An operator sets the dose on a touch panel beside a machine's upright post. Design the case that holds the panel and hangs it from that post.

- Panel: body 138 x 68 mm, reaching 42 mm back from the case's front edge; bezel 149 x 78 mm covers the front edge. 260 g.
- The panel has four M3 threads in its back, 100 x 40 mm apart, about its middle.
- Its plug leaves to the rear, 30 mm left of the middle, 14 mm opening.
- Post: flat face at the case's left side, with two M4 threads 40 mm apart in height, centred on the panel and 19 mm behind the case's front edge.
- A user may lean on the far edge with 50 N.
- Indoor use, wiped with solvent.
- 200 a year.

Held at one side only, the case acts as a bracket. A push of 50 N at its far edge, 150 mm from the post, puts 7.5 N·m into the bend between left side and back. In 3 mm sheet, 64 mm tall there, that is 7,500 / 96 = 78 MPa, a third of what S235 bears.

So it is one laser-cut blank of 3 mm steel, folded on four sides to a tray 150 x 78 x 45 mm. The corners stay open: the folds need no welding, and the bezel covers the front.

Inside it is 144 mm wide, leaving 3 mm on each side of the panel's body. The heads of the M4 screws into the post are 2.2 mm high and fit in that gap, so the case goes up first and the panel afterwards. Its M3 screws pass through the back, next to the 14 mm hole for the plug.

The part in build123d (millimetres):

```python
"""Display case."""

from build123d import *

BACK = (0, 1, 0)
LEFT = (-1, 0, 0)
CUT = Mode.SUBTRACT


def both(width, middle=0):
    return middle - width / 2, middle + width / 2


def square(width, height=None):
    return [(a, b) for a in both(width) for b in both(height or width)]


CLEAR = {3: 3.4, 4: 4.5, 5: 5.5, 6: 6.6, 8: 9}  # ISO 273 medium
COUNTERBORE = {3: 6.5, 4: 8, 5: 10, 6: 11}
DRILL_POINT = 0.3
DISPLAY_W = 150
DISPLAY_H = 78
DISPLAY_D = 45
DISPLAY_T = 3
DISPLAY_SIDE_SCREWS, DISPLAY_BACK_SCREWS = [(19, z) for z in both(40)], square(100, 40)


def disc(d, z, at=((0, 0),), mode=Mode.ADD):
    with Locations(*[(x, y, sum(z) / 2) for x, y in at]):
        Cylinder(d / 2, abs(z[1] - z[0]), mode=mode)


def taper(d, z, mode=Mode.ADD):
    with Locations((0, 0, sum(z) / 2)):
        Cone(d[0] / 2, d[1] / 2, z[1] - z[0], mode=mode)


def fold(plane, path, thickness, span):
    """Sheet along a middle line, bent at an inner radius of one thickness."""
    with BuildSketch(plane.offset(span[0])) as section:
        with BuildLine():
            FilletPolyline(*path, radius=1.5 * thickness)
        trace(line_width=thickness)
    extrude(section.sketch, span[1] - span[0], dir=plane.z_dir)


def seats(points, way, place=Pos()):
    return [place * Plane(Vector(point), z_dir=way).location for point in points]


def bore(points, way, d, depth, lead=0, point=False):
    with Locations(*seats(points, way)):
        disc(d, (-depth, 0), mode=CUT)
        if lead:
            taper((d, d + 2 * lead), (-lead, 0), CUT)
        if point:
            taper((0, d), (-depth - DRILL_POINT * d, -depth), CUT)


def clearance(points, way, m, depth, sunk=0):
    bore(points, way, CLEAR[m], depth)
    if sunk:
        bore(points, way, COUNTERBORE[m], sunk)


back, corner = DISPLAY_D - DISPLAY_T / 2, 4 * DISPLAY_T
(left, right), (low, high) = both(DISPLAY_W - DISPLAY_T), both(DISPLAY_H - DISPLAY_T)
with BuildPart() as case:
    fold(Plane.XY, [(left, 0), (left, back), (right, back), (right, 0)], DISPLAY_T, both(DISPLAY_H - corner - 2))
    fold(Plane.YZ, [(0, low), (back, low), (back, high), (0, high)], DISPLAY_T, both(DISPLAY_W - corner - 2))
    clearance([(-DISPLAY_W / 2, y, z) for y, z in DISPLAY_SIDE_SCREWS], LEFT, 4, DISPLAY_T)
    clearance([(x, DISPLAY_D, z) for x, z in DISPLAY_BACK_SCREWS], BACK, 3, DISPLAY_T)
    bore([(-30, DISPLAY_D, 0)], BACK, 14, DISPLAY_T)  # for the plug

result = case.part
```
